Each end of two 18650 cells in a small satellite must be connected to the circuit board below them, at up to 2 A. The cells lie parallel to the board with their axes 10.4 mm above its top; at the positive end a contact 6.6 mm across stands 1.2 mm out from the can, which is at the opposite polarity. The board is 1.6 mm thick and has a plated 1.6 mm hole directly below each axis, with its centre 0.15 mm outside the cell's end plane; eight connections are needed a year, and they must survive launch vibration.

The hole lies right under the cell's axis, so a flat piece standing on edge reaches both joints with no bend. I cut it from 0.3 mm nickel silver, which takes solder well and can be spot-welded. Only the pin is soldered: an iron on the end of a lithium-ion cell can damage its seal and separator and start a fire. The blade is spot-welded to the cell first, while the pin stands in a bare board that serves as a gauge; then the pin meets its hole when it is soldered into the board.

The blade is 5 wide and ends 3 above the axis, so it covers most of the positive contact. Being flat, it passes the can's shoulder 1.2 away and cannot short to it. The upper corners are rounded to 1.5.

Below, a pin 1.4 wide goes through the board and stands 1 out for the solder. Its diagonal is 1.43, which enters the 1.6 hole. The steps beside the pin rest on the board and set the height.

The pin is the narrowest section: 1.4 x 0.3 = 0.42 mm2, or 4.8 A/mm2 at 2 A. That is acceptable over so short a length, with the board drawing heat away.

CAD program (OpenSCAD, mm):

```openscad
// Battery tab.

$fn = 96;

BOARD_T = 1.6;
CELL_AXIS = 10.4;
TAB_W = 5;
TAB_T = 0.3;
TAB_PIN = 1.4;
TAB_R = 1.5;

// A rectangle between limits.
module span(x0, x1, y0, y1) {
    translate([x0, y0])
        square([x1 - x0, y1 - y0]);
}

// y = 0 is the board's top. The blade is spot-welded to the cell; only the pin is soldered.
module battery_tab() {
    linear_extrude(TAB_T)
        union() {
            hull() {
                span(-TAB_W / 2, TAB_W / 2, 0, CELL_AXIS + 3 - TAB_R);
                for (x = [-1, 1])
                    translate([x * (TAB_W / 2 - TAB_R), CELL_AXIS + 3 - TAB_R])
                        circle(TAB_R);
            }
            // The pin runs up into the blade, so that the two are one outline.
            span(-TAB_PIN / 2, TAB_PIN / 2, -BOARD_T - 1, 1);
        }
}

battery_tab();
```
